A robot pushes a plate of sensors forward on two rods, and inside the hull this piece joins the rods to the lead screw's nut. Looking along the slide, with x from the middle and z from the ground, the rods' tapped M4 ends are at (±84, 116); the nut, with a 10.2 body and four M3 screws on an 8 radius, is at (0, 108); and a 14.3 tube for the sensors' leads must be gripped at (0, 134). The nut pushes with up to 250 N. A tray lies above z 128.7 from x −90 to −27, and two inductive switches, with their tops at z 100, must find a steel target about 1 mm above them at x 31. It runs dry inside the hull, and we build five a year.

All four members run the same way, so one flat plate can join them. I use 6.35 mm aluminium 5052-H32: laser cut, then drilled and tapped. The rods bind if their spacing is off, but their 4.5 holes leave the M4 screws 0.25 all round, so no jig can set it: these two screws are tightened last, with the rods in the hull's bushings.

A bar 24 high links the rods. Its top is at z 128, just under the tray. A 28 wide post in the middle rises to z 148, clear of the tray's edge, and holds nut and tube. Two windows, 44 × 10, lighten the arms.

Each rod takes 125 N. At x 31, beside a window and through the target's hole, the moment is 125 × 53 = 6,600 N mm on about 90 mm³, or 73 MPa; this alloy yields near 190.

The tube sits in a 14.4 bore under an M3 set screw from above. Aluminium is a poor target for the switches, so a steel M3 screw goes in from below at x 31, and its head passes 1 mm above them.

CAD program (build123d, mm):

```python
"""Yoke, drawn lying flat: x is from the middle, y is the height above the ground, and z runs forward from its back face."""

from math import cos, radians, sin
from build123d import *

SIDES = (1, -1)  # left, right
ALU_PLATE = 6.35
CLEAR = {3: 3.4, 4: 4.5, 5: 5.5, 6: 6.6}
ROD_X = 84
ROD_Z = 116
YOKE_H = 24
YOKE_POST_W = 28
TUBE_Z = 134
TUBE_SEAT = 14.4
LEAD_Z = 108
LEAD_NUT_D = 10.2
LEAD_NUT_BOLT_R = 8
FLAG_X = 31


def polar(r, angle, centre=(0, 0)):
    return centre[0] + r * cos(radians(angle)), centre[1] + r * sin(radians(angle))


def ring_of(r, count, start, centre=(0, 0)):
    return [polar(r, start + 360 * k / count, centre) for k in range(count)]


def facing(y):
    """A level plane at height y, facing down; sketch y runs through the plate's thickness."""
    return Plane.XZ.offset(-y)


LEAD_NUT_BOLTS = ring_of(LEAD_NUT_BOLT_R, 4, 45, (0, LEAD_Z))
RODS = [(s * ROD_X, ROD_Z) for s in SIDES]

with BuildPart() as yoke:
    with BuildSketch():
        with Locations((0, ROD_Z)):
            SlotCenterToCenter(2 * ROD_X, YOKE_H)
            with GridLocations(ROD_X + 14, 0, 2, 1):
                SlotOverall(44, 10, mode=Mode.SUBTRACT)
        with Locations((0, (LEAD_Z + TUBE_Z) / 2)):
            SlotCenterToCenter(TUBE_Z - LEAD_Z, YOKE_POST_W, rotation=90)
        for d, places in ((CLEAR[4], RODS), (TUBE_SEAT, [(0, TUBE_Z)]), (LEAD_NUT_D + 0.3, [(0, LEAD_Z)]), (3, LEAD_NUT_BOLTS)):
            with Locations(places):
                Circle(d / 2, mode=Mode.SUBTRACT)
    extrude(amount=ALU_PLATE)
    with BuildSketch(facing(TUBE_Z)), Locations((0, ALU_PLATE / 2)):  # the tube's set screw
        Circle(1.5)
    extrude(amount=-YOKE_POST_W, mode=Mode.SUBTRACT)
    with BuildSketch(facing(ROD_Z)), Locations((FLAG_X, ALU_PLATE / 2)):  # the limit switches sense this screw's steel head
        Circle(1.5)
    extrude(amount=YOKE_H, mode=Mode.SUBTRACT)

result = yoke.part
```
